- A cable pushed into a machine drives a stop rod back. This piece halts the rod firmly without power, and frees it when a solenoid pulls.
- Datum: the rod's axis, z = 0; y = 0 under the pivot, y rearward.
- Pivot: a 6 mm shoulder screw at z = 10, held by an ear on one side only; from the ear to the screw's head there are 10 mm.
- Rod end: 22 mm in diameter, at rest from y = 6 to 30; its rear face must stop at y = 31. The rod in front of it is 7.9 mm in diameter.
- Behind it, a sleeve on the same axis: radius 9.5 from y = 30 to 37, radius 12 to y = 45, then a 45 degree cone down to radius 8 at y = 49, and on at radius 8.
- The solenoid draws the sleeve back. After 4 mm the rod end must be free, because it then follows.
- Load: 200 N of push. It must fall back by itself.
- 150 a year; dry, some copper dust.

Gravity is the simplest return, so the pawl hangs over the rod end and drops behind it. Its tooth, 4 mm thick, rests on the sleeve's neck at z = 9.5 and covers the 11 mm radius of the rod end by 1.5 mm. The push acts almost level with the pivot, so it doesn't lift the tooth.

A round nose at y = 50.5 waits 0.6 mm above the thin part of the sleeve. After 4 mm the sleeve's cone has lifted it so far that the tooth clears the rod end by about 0.2 mm. On the 12 mm land the pawl has turned by 3.9 degrees, and the gap is 0.6 mm.

Between pivot and tooth the body arches over the rod end, 7 mm high and 9.5 mm thick. At 200 N it sees 200 x 7.5/78 + 200/66 = 22 MPa, so plain C45 is ample. A heel in front meets the rod before the pawl can be thrown over.

Tooth, nose and pivot are milled in one set-up, as their relation sets the timing.

The model, in FreeCAD:

```python
"""Stop pawl."""

import math

import FreeCAD as App
import Part
from FreeCAD import Vector

POST_S0 = 662
POST_S1 = 674
TRIGGER_PLAY = 1
END_S = POST_S1
END_L = 24
SLEEVE_S = END_S + END_L
SLEEVE_NECK_R = 9.5
PAWL_S, PAWL_Z, PAWL_T, PAWL_EYE_R, PAWL_HOLE = (POST_S0 + POST_S1) / 2, 10, 9.5, 5.5, 6.1  # the pivot lies in line with the tooth, so that no push lifts it
PAWL_ARCH, PAWL_TOP, PAWL_TOOTH, PAWL_NOSE, PAWL_NOSE_R, PAWL_HEEL = 14, 21, 4, (20.5, 10.6), 2, (-14, 6)


def outline(*corners):
    """The edges of an open line in the YZ plane through corners (u, v), or (u, v, radius) where they are rounded."""
    points = [Vector(0, c[0], c[1]) for c in corners]
    edges = []
    last = points[0]
    for i in range(1, len(corners) - 1):
        p = points[i]
        if len(corners[i]) == 2:
            edges.append(Part.LineSegment(last, p).toShape())
            last = p
            continue
        radius = corners[i][2]
        a = (points[i - 1] - p).normalize()
        b = (points[i + 1] - p).normalize()
        half = a.getAngle(b) / 2
        setback = radius / math.tan(half)
        start, end = p + a * setback, p + b * setback
        middle = p + (a + b).normalize() * (radius / math.sin(half) - radius)
        edges.append(Part.LineSegment(last, start).toShape())
        edges.append(Part.Arc(start, middle, end).toShape())
        last = end
    edges.append(Part.LineSegment(last, points[-1]).toShape())
    return edges


tooth, (heel, sole), (nose, high) = SLEEVE_S + TRIGGER_PLAY - PAWL_S, PAWL_HEEL, (SLEEVE_S + PAWL_NOSE[0] - PAWL_S, PAWL_NOSE[1])

edges = outline((nose + PAWL_NOSE_R, high), (nose + PAWL_NOSE_R, PAWL_TOP, 4), (0, PAWL_TOP, 6), (heel, PAWL_Z, 2),
                (heel, sole, 1), (PAWL_EYE_R, PAWL_Z - PAWL_EYE_R, 5), (PAWL_EYE_R, PAWL_ARCH, 2.5), (tooth, PAWL_ARCH, 2.5), (tooth, SLEEVE_NECK_R), (tooth + PAWL_TOOTH, SLEEVE_NECK_R),
                (tooth + PAWL_TOOTH, PAWL_ARCH, 2.5), (nose - PAWL_NOSE_R, PAWL_ARCH, 2.5), (nose - PAWL_NOSE_R, high))
edges.append(Part.Arc(Vector(0, nose - PAWL_NOSE_R, high), Vector(0, nose, high - PAWL_NOSE_R), Vector(0, nose + PAWL_NOSE_R, high)).toShape())

profile = Part.Face(Part.Wire(edges))
profile.translate(Vector(-PAWL_T / 2, 0, 0))
pawl = profile.extrude(Vector(PAWL_T, 0, 0))
pawl = pawl.cut(Part.makeCylinder(PAWL_HOLE / 2, PAWL_T + 2, Vector(-PAWL_T / 2 - 1, 0, PAWL_Z), Vector(1, 0, 0)))

result = pawl
Part.show(result)
```
